- Holds the idler wheel of a 6 mm toothed belt that pulls a carriage, and sets the belt's tension.
- Datum: the wheel's axis, at the middle of the belt's width. The belt runs off to the right.
- The wheel is 9 mm wide, 18 mm over its flanges, and turns on a hub for an M3 screw. A 3 mm spacer stands between the hub and the bracket.
- A flat floor lies 23.75 mm below the axis. It has two M3 threads, 2 mm left and 18 mm right of the axis, both 10.5 mm behind the belt's middle.
- The wheel must shift at least 2 mm either way along the belt.
- Pull on the wheel: about 40 N.
- An end plate stands 14 mm to the left.
- At the end of its run a belt clamp arrives from the right. It reaches to 11 mm from the axis, 11 mm either side of the belt's middle, with its underside 1.75 mm above axis height.
- 800 a year, in a dry housing.

One bend makes this piece: a foot on the floor and an upright wall in front of the wheel. I laser cut it from 1.5 mm 5052 sheet, which bends without cracking at a 1.5 mm radius and needs no tool of its own.

The wall stands parallel to the belt, so the 40 N pulls along the sheet and not across it. Its hole of 4.2 mm takes a pressed-in M3 nut, because 1.5 mm of sheet holds only three turns of thread.

The foot has two slots that let it slide 2.5 mm either way. That changes the belt's loop by up to 5 mm each way. At the left end of the slots the bracket still clears the end plate by 1.5 mm.

Round the axis the wall rises 7 mm above it. From 8.5 mm to the right it drops to 2 mm below the axis, so the arriving belt clamp passes 3.75 mm over it.

The part in build123d (millimetres):

```python
"""Idler bracket."""

import math
from functools import cache
from typing import NamedTuple
from build123d import *

UP = (0, 0, 1)
RIGHT = (1, 0, 0)
CLEAR = {2: 2.4, 2.5: 2.9, 3: 3.4, 4: 4.5}
SHEET, BEND_R = 1.5, 1.5
CLINCH = {3: (4.2, 6.3, 1.5), 4: (5.4, 7.9, 2)}  # hole, body, height
BOTTOM = 10
FLOOR = BOTTOM + SHEET
CARRIAGE_TOP = 50
CARRIAGE_T = 8
UNDERSIDE = CARRIAGE_TOP - CARRIAGE_T
BELT_PITCH = 2
BELT_BACK = 0.38
PULLEY_TEETH = 20
PULLEY_R = PULLEY_TEETH * BELT_PITCH / (2 * math.pi)
BELT_Y, BELT_Z = -61.5, UNDERSIDE - BELT_BACK - PULLEY_R
IDLER_X = -191
IDLER_W = 9
IDLER_SPACER = 3
IDLER_FACE_Y = BELT_Y - IDLER_W / 2 - IDLER_SPACER - SHEET
IDLER_FOOT_HOLES, TENSION_SLOT = [(IDLER_X + x, -51) for x in (-2, 18)], 5


class Flange(NamedTuple):
    """A flange on the edge from start to end, with the base on its right. Its face has x along the edge and y up from the bend."""

    start: tuple
    end: tuple
    angle: float
    face: Sketch

    @property
    def edge(self):
        return Location(Plane((*self.start, 0), x_dir=Vector(self.end) - Vector(self.start), z_dir=UP))


def outline(corners, plane=Plane.XY):
    """A sketch through corners (x, y) or (x, y, radius)."""
    area = sum(a[0] * b[1] - a[1] * b[0] for a, b in zip(corners, [*corners[1:], corners[0]]))
    with BuildSketch(plane) as sketch:
        Polygon(*[c[:2] for c in corners][:: 1 if area > 0 else -1], align=None)
        for x, y, radius in (c for c in corners if len(c) == 3):
            fillet(sketch.vertices().sort_by_distance((x, y, 0))[0], radius)
    return sketch.sketch


def oblong(xs, ys, radius=0, plane=Plane.XY):
    return outline([(x, y, radius)[: 2 + bool(radius)] for x, y in ((xs[0], ys[0]), (xs[1], ys[0]), (xs[1], ys[1]), (xs[0], ys[1]))], plane)


def folded(base, flanges, t=SHEET, radius=BEND_R):
    """Sheet metal: a base on z = 0 with its flanges bent up."""
    with BuildPart() as sheet:
        extrude(base, t, dir=UP)
        for f in flanges:
            hinge = Axis((0, 0, t + radius), RIGHT)
            section = oblong((0, math.dist(f.start, f.end)), (0, t), plane=Plane.XZ).face()
            add(f.edge * Solid.revolve(section, f.angle, hinge))
            add(f.edge * Solid.extrude(f.face.face(), (0, 0, t)).rotate(hinge, f.angle))
    return sheet.part


def idler_bracket_sheet():
    """x from the idler's axis, y from the bracket's outer face, z from the floor. Its slots tighten the belt."""
    knee, left, right = SHEET + BEND_R, -10, 26
    axis = (right, BELT_Z - FLOOR - knee)
    with BuildSketch() as foot:
        add(outline([(left, knee), (right, knee), (right, 25, 3), (left, 25, 3)]))
        with Locations(*[(x - IDLER_X, y - IDLER_FACE_Y) for x, y in IDLER_FOOT_HOLES]):
            SlotCenterToCenter(TENSION_SLOT, CLEAR[3], mode=Mode.SUBTRACT)
    with BuildSketch() as wall:
        add(outline([(0, 0), (right - left, 0), (right - left, axis[1] + 7, 4), (right - 7, axis[1] + 7, 4), (right - 8.5, axis[1] - 2, 3), (0, axis[1] - 2, 3)]))
        with Locations(axis):
            Circle(CLINCH[3][0] / 2, mode=Mode.SUBTRACT)
    return foot.sketch, [Flange((right, knee), (left, knee), 90, wall.sketch)]


@cache
def make_idler_bracket():
    return folded(*idler_bracket_sheet())


result = make_idler_bracket()
```
